Needed: 5,000 a year of the last wheel in a small servo's gear train, which passes 1.08 N·m to the output shaft at an occasional stall. It is driven at 11 : 3 by a hardened 9-tooth pinion (module 0.3, 25°, shift +0.4) at 6.3 mm centres. From the underside of the bearing above it, the pinion's full teeth reach from 0.15 to 4.15 mm down, and another wheel turns just below 4.15 mm. The shaft offers four ground flats, 3.5 mm across, on a 3.9 mm round, and the wheel comes on from below. The bearing's inner ring is 5.2 mm across and must be held up against the shaft's shoulder; its outer ring stands still. The gear room is 10.6 mm wide, and a pull on the horn must not shift the wheel.

The ratio gives 33 teeth, 10.2 mm over the tips, which leaves 0.18 mm to each wall. I use nearly all the height for a 3.6 mm face, because the load is high: 1.08 / (0.00495 × cos 25°) = 241 N, or about 2,300 MPa on the flanks. That needs 16MnCr5, hobbed and case-hardened to 58 HRC.

The hole is a broached square, 0.015 mm tight across the shaft's flats, so the flats carry the torque without play and the press fit holds the wheel against a pull. Its corners have a radius of 0.85 mm, since a sharp corner in a hard case would start a crack under the press; they stay clear of the shaft's round.

A 5.2 mm hub stands 0.15 mm above the teeth. It bears only on the inner ring and keeps the wheel off the outer one. Below, 0.4 mm remains to the next wheel.

The part in FreeCAD (millimetres):

```python
"""Output gear.

z = 0 is the wheel's lower face and z points up to the bearing, whose underside is at z = 3.75.
OUTPUT_LOW and TOP_BEARING_LOW are the heights of these two faces above the servo's base."""

import math
import FreeCAD as App
import Part
from FreeCAD import Vector

MESHES = [(0.15, 10, 48, 4.275), (0.15, 11, 61, 5.4), (0.3, 8, 28, 5.4), (0.3, 9, 33, 6.3)]
TOOTH_FORMS = [(20, 0.45, 0.9, 0.04), (20, 0.5, 0.95, 0.04), (25, 0.35, 0.85, 0.02), (25, 0.4, 0.85, 0.025)]
DEDENDUM, TIP_CLEARANCE = 1.25, 0.3  # in modules
OUTPUT_LOW, OUTPUT_FACE, OUTPUT_HUB_D = 20.45, 3.6, 5.2
DRIVE_AF = 3.5
DRIVE_CORNER_R = 0.85
WHEEL_PRESS = 0.015
TOP_BEARING_LOW = 24.2


def polar(r, degrees):
    return Vector(r * math.cos(math.radians(degrees)), r * math.sin(math.radians(degrees)), 0)


def involute(angle):
    return math.tan(angle) - angle


def gear_outline(module, teeth, pressure_angle, shift, tip, backlash=0.0):
    """Involute spur teeth with fully rounded roots, out to the radius tip, the first one on x."""
    alpha, pitch, step = math.radians(pressure_angle), module * teeth / 2, 360 / teeth
    base, root = pitch * math.cos(alpha), pitch + module * (shift - DEDENDUM)

    def half(r):  # half the angle that a tooth fills at this radius
        thickness = math.pi / 2 + 2 * shift * math.tan(alpha) - backlash / module
        return math.degrees(thickness / teeth + involute(alpha) - involute(math.acos(min(base / r, 1))))

    foot = max(base, root + 0.4 * root * math.radians(step - 2 * half(root + module / 2)))
    flank = (foot, foot + 0.4 * (tip - foot), tip)
    edges = []
    for k in range(teeth):
        a = k * step
        rising = [polar(r, a - half(r)) for r in flank]
        falling = [polar(r, a + half(r)) for r in reversed(flank)]
        edges += [
            Part.Arc(*rising).toShape(),
            Part.LineSegment(rising[-1], falling[0]).toShape(),
            Part.Arc(*falling).toShape(),
            Part.Arc(falling[-1], polar(root, a + step / 2), polar(foot, a + step - half(foot))).toShape(),
        ]
    return Part.Face(Part.Wire(edges))


def wheel_form(mesh):
    """Module, teeth, pressure angle, shift, tip radius and backlash of the wheel, which is shifted to suit its pinion at their centre distance."""
    (module, pinion, teeth, centres), (angle, pinion_shift, _, backlash) = MESHES[mesh], TOOTH_FORMS[mesh]
    alpha = math.radians(angle)
    working = math.acos(module * (pinion + teeth) / 2 * math.cos(alpha) / centres)
    shift = (pinion + teeth) * (involute(working) - involute(alpha)) / (2 * math.tan(alpha)) - pinion_shift
    return module, teeth, angle, shift, centres - module * (pinion / 2 + pinion_shift - DEDENDUM + TIP_CLEARANCE), backlash


def output_seat_outline():
    """The hole of the output wheel, tight on the shaft's flats and clear of the round between them."""
    inset = (DRIVE_AF - WHEEL_PRESS) / 2 - DRIVE_CORNER_R
    corners = []
    for a in (0, 90, 180, 270):
        centre = polar(inset * math.sqrt(2), a + 45)
        corners.append([centre + polar(DRIVE_CORNER_R, a + turn) for turn in (0, 45, 90)])
    edges = []
    for corner, following in zip(corners, corners[1:] + corners[:1]):
        edges += [Part.Arc(*corner).toShape(), Part.LineSegment(corner[-1], following[0]).toShape()]
    return Part.Face(Part.Wire(edges))


OUTPUT_L = TOP_BEARING_LOW - OUTPUT_LOW

wheel, hole = gear_outline(*wheel_form(3)), output_seat_outline()
gear = wheel.extrude(Vector(0, 0, OUTPUT_FACE))
gear = gear.fuse(Part.makeCylinder(OUTPUT_HUB_D / 2, OUTPUT_L)).removeSplitter()
gear = gear.cut(hole.extrude(Vector(0, 0, OUTPUT_L)))

result = gear
Part.show(result)
```
